This piece joins a robot's shoulder housing, 178 mm across, to its upper arm tube. Datum: the seam with the housing, z toward the tube.

At the seam the housing has a spigot, 133.94 mm across and 2 high, and a 6 mm dowel at radius 60.5 that reaches z = 8. A ring clamp with 15° flanks needs a 150 mm rim here, 3.5 thick at its edge. It fills the space outside 142.8 mm diameter, up to z = 7.2. A seal leans on a 178 mm shoulder at z = 8.

The 6061 tube, 146.05 × 4, starts at z = 90. A 6 mm pin enters it 15 mm from its end, opposite the dowel. Wires pass through, and a 10 mm square tie mount sticks inside on a face toward the tube. Load: 1,180 Nm bending. The shoulder motor lifts it. 1,500 a year.

Rim, recess and tube seat must run true to each other, and all are round, so it is turned, from 6061 like the tube, and anodised.

At the seam a 134 mm recess, 2.2 deep, takes the spigot. It is 0.2 deeper than the spigot, so the rims close first. The dowel's slot is 1 mm longer along the radius than across, because the dowel only clocks the joint. Behind the rim the neck is 140 mm, with 1.7 mm fillets.

From the 178 mm shoulder the outside stays straight to z = 22, then tapers to the tube's diameter at z = 90. A lap of 137.75 mm goes 30 mm into the tube with 0.15 mm all round for adhesive. At 1,180 Nm the bond's peak shear is 1,180,000 / (π × 68.9² × 30) = 2.6 MPa. The pin's hole is reamed to 5.98 so that it grips.

The bore opens from 108 to 130 mm at z = 18, and that step is the tie mount's seat.

The part in build123d (millimetres):

```python
"""Upper arm flare."""

import math
from dataclasses import dataclass
from typing import NamedTuple
from build123d import *

PITCH = {3: 0.5, 4: 0.7, 5: 0.8, 6: 1, 8: 1.25, 10: 1.5}
FLANK = 15  # taper of the clamp rims
BAND = 2
RECESS = 2.2
PILOT_HEIGHT = 1.5
CLOSE = 0.01
BEARING_WIDTH = 7
END_WALL = 10
BEARING_LIP = 1.5
BEARING_COLLAR = END_WALL - BEARING_LIP - BEARING_WIDTH
RETAINER_NIP = 0.15
CAM_RECESS = 2
CAM_HUB = 5
SPACER, FRICTION, NUT, BOARD = 1.52, 0.91, 3, 1.6
TRACK, READER, AIR_GAP = 1.5, 0.9, 0.4  # an encoder ring, its reader, and the gap between them
HUB = 5.7
HUB_BORE = 4.8
MOTOR_SHIM = 0.76


@dataclass(frozen=True)
class Rear:
    """Shaft end, brake, encoders and board of a drive. Round sizes are radii; heights count from the carrier's back."""

    name: str
    bearing: str
    journal: float
    bearing_r: float
    bore: float
    groove: float
    circlip: float
    flat: float
    sleeve: float
    ring: float
    star_tip: float
    star_root: float
    star: float
    spring: float
    track: tuple
    pin_at: float
    pin_d: float
    solenoid: float
    solenoid_l: float
    post_at: float
    post: float
    lead_at: float
    lead_d: float
    lead_angle: float
    board_r: float

    stack = property(lambda k: k.journal - 0.5)
    cam_thread = property(lambda k: k.journal + 1.5)
    abutment = property(lambda k: k.bearing_r - 1.5)
    retainer_at = property(lambda k: k.bearing_r + 3.5)
    retainer_r = property(lambda k: k.bearing_r + 7.5)
    star_at = property(lambda k: k.circlip + SPACER + FRICTION)
    star_top = property(lambda k: k.star_at + k.star)
    spring_at = property(lambda k: k.star_top + FRICTION + SPACER)
    nut_at = property(lambda k: k.spring_at + k.spring)
    motor_track = property(lambda k: k.post - READER - AIR_GAP - TRACK)
    motor_hub = property(lambda k: k.motor_track - HUB)
    shaft_end = property(lambda k: k.motor_hub + HUB_BORE - MOTOR_SHIM)
    shaft_tip = property(lambda k: k.stack - 0.7)
    output_track = property(lambda k: k.post + BOARD + READER + AIR_GAP)
    sleeve_end = property(lambda k: k.output_track + TRACK + HUB)
    sleeve_tip = property(lambda k: k.sleeve - 0.5)
    sleeve_flat = property(lambda k: k.sleeve - 0.8)
    sleeve_bore = property(lambda k: k.sleeve - 3)
    hub_r = property(lambda k: k.track[1] + 1)
    reader_at = property(lambda k: sum(k.track) / 2)
    stroke = property(lambda k: math.ceil(k.star + 1))
    foot = property(lambda k: [(k.post_at - 1.5, side * (k.solenoid / 2 + 4)) for side in (1, -1)])


@dataclass(frozen=True)
class Size:
    """One size of joint. Round sizes are radii; heights count from the output face into the housing."""

    name: str
    rear: Rear
    r: float
    wall: float
    end_wall: float
    gap: float
    rim: float
    neck: float
    fillet: float
    lip: float
    spigot: float
    port: float
    dowel: int
    dowel_at: float
    clamp_screw: tuple
    clamp_at: float
    clamp_seat: float
    ratio: int
    pitch: float
    spline: float
    ring: float
    screws: int
    out_screw: tuple
    out_thread: float
    out_at: float
    gear_screw: tuple
    gear_at: float
    ledge_bore: float
    flange: float
    teeth: float
    ring_at: float
    brim_at: float
    brim: float
    carrier_flange: float
    seal: float
    seat: float
    collar: float
    stator: float
    stator_bore: float
    motor: float
    turns: float
    corner: float
    tie: tuple  # which of the board's posts the wires are tied to, and their heading there
    spring_force: float
    motor_torque: float
    rated: float
    peak: float
    speed: float

    root = property(lambda j: j.flank(j.neck))
    clamp_r = property(lambda j: j.r - BAND)
    clamp_bore = property(lambda j: j.neck + round(0.8 * j.fillet, 1))
    clamp_half = property(lambda j: j.gap / 2 - 0.8)
    tube_floor = property(lambda j: j.gap / 2 + max(j.end_wall - 2, 6))
    drive_flat = property(lambda j: j.seat - 1)
    pilot = property(lambda j: math.ceil(j.pitch + 1))
    brim_bore = property(lambda j: j.spline + 5)
    plate_r = property(lambda j: j.stator + 1.5)
    plate_rim = property(lambda j: j.brim_bore + 1.2)
    front_bearing = property(lambda j: j.cam_face - NUT - 0.5 - BEARING_WIDTH)
    cam_at = property(lambda j: j.flange + PILOT_HEIGHT + 1)
    cam_face = property(lambda j: j.cam_at + CAM_RECESS)
    cam_end = property(lambda j: j.race_at + CAM_HUB)
    race_at = property(lambda j: j.flange + j.teeth)
    carrier_at = property(lambda j: j.brim_at + j.brim)
    ledge = property(lambda j: j.carrier_at + j.carrier_flange)
    engaged = property(lambda j: j.ring_at + j.gear_screw[1] - j.ledge)
    ledge_back = property(lambda j: j.ledge + j.engaged + j.gear_screw[0] + 3)
    plate_back = property(lambda j: j.carrier_at + j.seal + 1)
    stator_at = property(lambda j: j.plate_back + 1.5)
    core_at = property(lambda j: j.stator_at + j.turns)
    core_end = property(lambda j: j.stator_at + j.motor - j.turns)
    wall_at = property(lambda j: j.stator_at + j.motor + 2)
    rear_bearing = property(lambda j: j.wall_at + BEARING_LIP)
    back = property(lambda j: j.wall_at + END_WALL)
    retainer_floor = property(lambda j: j.back - BEARING_COLLAR - RETAINER_NIP)
    out_seat = property(lambda j: j.out_screw[0] + 3)
    unit_seat = property(lambda j: j.ledge - 3.3)

    def flank(self, r):
        return self.lip + (self.rim - r) * math.tan(math.radians(FLANK))


LARGE_REAR = Rear("Large", "6807", journal=17.5, bearing_r=23.5, bore=14.25, groove=16.15, circlip=1.5, flat=16, sleeve=13.5, ring=23.5,
                  star_tip=40, star_root=25, star=2.28, spring=4, track=(14.5, 22.5), pin_at=36.25, pin_d=6, solenoid=16, solenoid_l=28,
                  post_at=46.5, post=25, lead_at=46.5, lead_d=11, lead_angle=300, board_r=51.5)
LARGE = Size("Large", LARGE_REAR, r=89, wall=6, end_wall=12, gap=16, rim=75, neck=70, fillet=1.7, lip=3.5, spigot=67, port=54, dowel=6, dowel_at=60.5,
             clamp_screw=(5, 16), clamp_at=81, clamp_seat=8, ratio=161, pitch=56, spline=70, ring=85, screws=16,
             out_screw=(5, 35), out_thread=9, out_at=62, gear_screw=(5, 55), gear_at=80, ledge_bore=74, flange=17, teeth=19, ring_at=27, brim_at=61, brim=4,
             carrier_flange=7, seal=5, seat=21, collar=22.5, stator=65, stator_bore=42, motor=44, turns=7, corner=8, tie=(0, 20),
             spring_force=900, motor_torque=6.05, rated=730, peak=738, speed=120)
DOWEL_OUT = 6
DOWEL_FLOAT = 0.5
LEAD_IN = 0.3
UPPER_TUBE_D = 146.05
UPPER_TUBE_WALL = 4
FLARE_LENGTH, FLARE_COLLAR, END_COLLAR, LAP = 90, 22, 8, 30
TUBE_PIN = (6, 8)
TUBE_PIN_PRESS = 0.02  # the lap's hole goes through, and is reamed under size to grip the pin


class Holes(NamedTuple):
    """Like holes: their mouths, their way in, and whether they are drilled, counterbored, reamed or tapped."""

    kind: str
    mouths: list
    way: tuple
    d: float
    depth: float
    fine: float = 0
    overrun: float = 1  # of the drill, past the reamed depth

    pitch = property(lambda h: h.fine or PITCH[h.d])
    core = property(lambda h: round(h.d - h.pitch + 0.001, 1) if h.kind == "tap" else round(h.d - 0.2, 1))
    core_depth = property(lambda h: h.depth + (2.5 * h.pitch if h.kind == "tap" else h.overrun))


def corners(section):
    """The corners (r, z) of a half section; a third number breaks that corner with a chamfer, or, if negative, asks for a fillet."""
    out = []
    for before, here, after in zip(section[-1:] + section[:-1], section, section[1:] + section[:1]):
        for other in (before, after) if len(here) > 2 and here[2] > 0 else (None,):
            share = here[2] / math.dist(here[:2], other[:2]) if other else 0
            point = tuple(a + (b - a) * share for a, b in zip(here[:2], other or here))
            if not out or math.dist(point, out[-1]) > 1e-6:
                out.append(point)
    return out


def half(section, plane=Plane.XZ):
    with BuildSketch(plane) as sketch:
        Polygon(*corners(section), align=None)
        for r, z, edge in (p for p in section if len(p) > 2 and p[2] < 0):
            fillet(sketch.vertices().sort_by_distance((r, z, 0))[0], -edge)
    return sketch.sketch


def bores(groups):
    """What the drills, reamers and taps take away."""
    tools = []
    for h in groups:
        for mouth in h.mouths:
            tools.append(Solid.make_cylinder(h.d / 2, h.depth, Plane(mouth, z_dir=h.way)))
            if h.kind in ("tap", "ream"):
                tools.append(Solid.make_cylinder(h.core / 2, h.core_depth, Plane(mouth, z_dir=h.way)))
            if h.kind == "blind":  # ends in the drill's point
                tools.append(Solid.make_cone(h.d / 2, 0, 0.3 * h.d, Plane(mouth, z_dir=h.way).offset(h.depth)))
    return tools


def rim(j):
    """The tapered rim that a clamp draws in, and the fully rounded neck behind it."""
    return [(j.rim, 0, 0.3), (j.rim, j.lip), (j.neck, j.root, -j.fillet), (j.neck, j.gap / 2, -j.fillet)]


def recessed_rim(j):
    return [(j.spigot, RECESS), (j.spigot, 0, 0.4), *rim(j)]


def slot_outline(j, grow=0.0):
    with BuildSketch(Plane.XY.offset(RECESS)) as outline, Locations((j.dowel_at, 0)):
        SlotCenterToCenter(2 * DOWEL_FLOAT, j.dowel + 2 * (CLOSE + grow))
    return outline.sketch


def dowel_slot(j):
    with BuildPart() as slot:
        extrude(slot_outline(j), DOWEL_OUT + 0.5)
        extrude(slot_outline(j, LEAD_IN), 2 * LEAD_IN, taper=45)
    return slot.part


def tube_shoulder(j):
    return FLARE_LENGTH if j is LARGE else j.gap / 2 + END_COLLAR


def tube_end_section(j, tube_d, wall):
    """A clamp rim, a collar as wide as the joint, and a lap that is bonded into the tube."""
    lap, shoulder = tube_d / 2 - wall - 0.15, tube_shoulder(j)
    collar = [(j.r, j.gap / 2, 0.5), (j.r, FLARE_COLLAR)] if j is LARGE else [(tube_d / 2, j.gap / 2, 0.5)]
    wide = math.floor(lap - 3)
    return [(j.port, RECESS, 0.5), *recessed_rim(j), *collar, (tube_d / 2, shoulder), (lap, shoulder), (lap, shoulder + LAP, 1),
            (wide, shoulder + LAP, 0.5), (wide, j.tube_floor), (j.port, j.tube_floor, 0.5)]


def lap_hole(j, tube_d):
    side = -1 if tube_d == UPPER_TUBE_D else 1
    return Holes("ream", [(side * tube_d / 2, 0, tube_shoulder(j) + LAP / 2)], (-side, 0, 0), TUBE_PIN[0] - TUBE_PIN_PRESS, TUBE_PIN[1] + 1)


j = LARGE
tube_d = UPPER_TUBE_D
wall = UPPER_TUBE_WALL
j = j
section = tube_end_section(j, tube_d, wall)
holes = [lap_hole(j, tube_d)]

with BuildPart() as piece:
    revolve(half(section), Axis.Z)
    add([*bores(holes), dowel_slot(j)], mode=Mode.SUBTRACT)

result = piece.part
```
